For the driven wheels of a robot vacuum we need 200,000 axles a year, two to a robot. Lengths count outward from the inner bearing's inner end, where the axle must not stand out.

- Bearings: bronze, 5 mm bore, at 0 to 5 and 16.5 to 21.5.
- Gear: nylon, 4.92 bore, at 5.2 to 16.3. It is pressed on, drives the axle and locates it endways.
- Wheel: ABS hub from 23 to 35.4. Its bore is round, 5.2, up to 25.1; beyond that it has two flats 3.6 apart within a 5.04 circle. It must come off for service.
- A guard leaves room up to 42.

The tyre carries up to 25 N at 32.4. Torque peaks at 0.3 N m, and the speed is 85 rpm. Floors may be damp.

Strength is easy here: at the outer bearing's face 25 N x 10.9 bends the axle with 273 / 11.9 = 23 MPa. A soft steel will do, so the blanks are cut and pointed from wire on a header, which wastes less than turning 200,000 from bar. Nickel protects them from damp.

The axle is 4.95 across, with 0.05 play in the bearings, and 37.9 long. It is ground where it runs in them. The gear's seat gets a rolled knurl, so that the torque does not rest on a 0.03 press in nylon.

Two milled flats, 3.5 apart, run from 25 to the outer end and drive the wheel. They start just inside the hub's round entry, so the hub seats without binding.

A groove 3.2 across and 0.7 wide, 0.1 beyond the hub, takes the DIN 6799 clip of 3.2, which suits shafts of 4 to 5 and comes off for service. The groove runs all round, 0.15 below the flats, so the clip, whose mouth is about 2.7 wide, must open by 0.5 to come off, whichever way it has turned. The clip of 4 would not be safe here, as the flats would cut through the floor of its groove: its mouth is about 3.3 wide, and once in line with the flats it need open by only 0.2, not by 0.7. Both ends are chamfered 0.4 to enter bearings and gear.

CAD program (OpenSCAD, mm):

```openscad
// Axle. Two flats for the wheel and a groove, deeper than these, for a DIN 6799 clip of 3.2. The knurl for the output gear is rolled but not drawn.
// z runs outward; the brief's lengths count from z = 2.6, the axle's inner end.

$fn = 96;
eps = 0.01;

SIDES = [1, -1];                                         // right, left
AXLE_D = 5;
INNER_BUSH_Z = 2.6;
HUB_START = 25.6;
HUB_END = 38;
AXLE_END = 40.5;
AXLE_FLAT = 1.75;
AXLE_GROOVE_D = 3.2;
FLAT_START = HUB_START + 2;

module axle() {
    r = AXLE_D / 2 - 0.025;
    groove = HUB_END + 0.1;

    difference() {
        rotate_extrude()
            polygon([
                [0, INNER_BUSH_Z],
                [r - 0.4, INNER_BUSH_Z],
                [r, INNER_BUSH_Z + 0.4],
                [r, groove],
                [AXLE_GROOVE_D / 2, groove],
                [AXLE_GROOVE_D / 2, groove + 0.7],
                [r, groove + 0.7],
                [r, AXLE_END - 0.4],
                [r - 0.4, AXLE_END],
                [0, AXLE_END]
            ]);

        for (s = SIDES)
            translate([s > 0 ? AXLE_FLAT : -AXLE_D, -AXLE_D, FLAT_START])
                cube([AXLE_D - AXLE_FLAT, 2 * AXLE_D, AXLE_END - FLAT_START + eps]);
    }
}

axle();
```
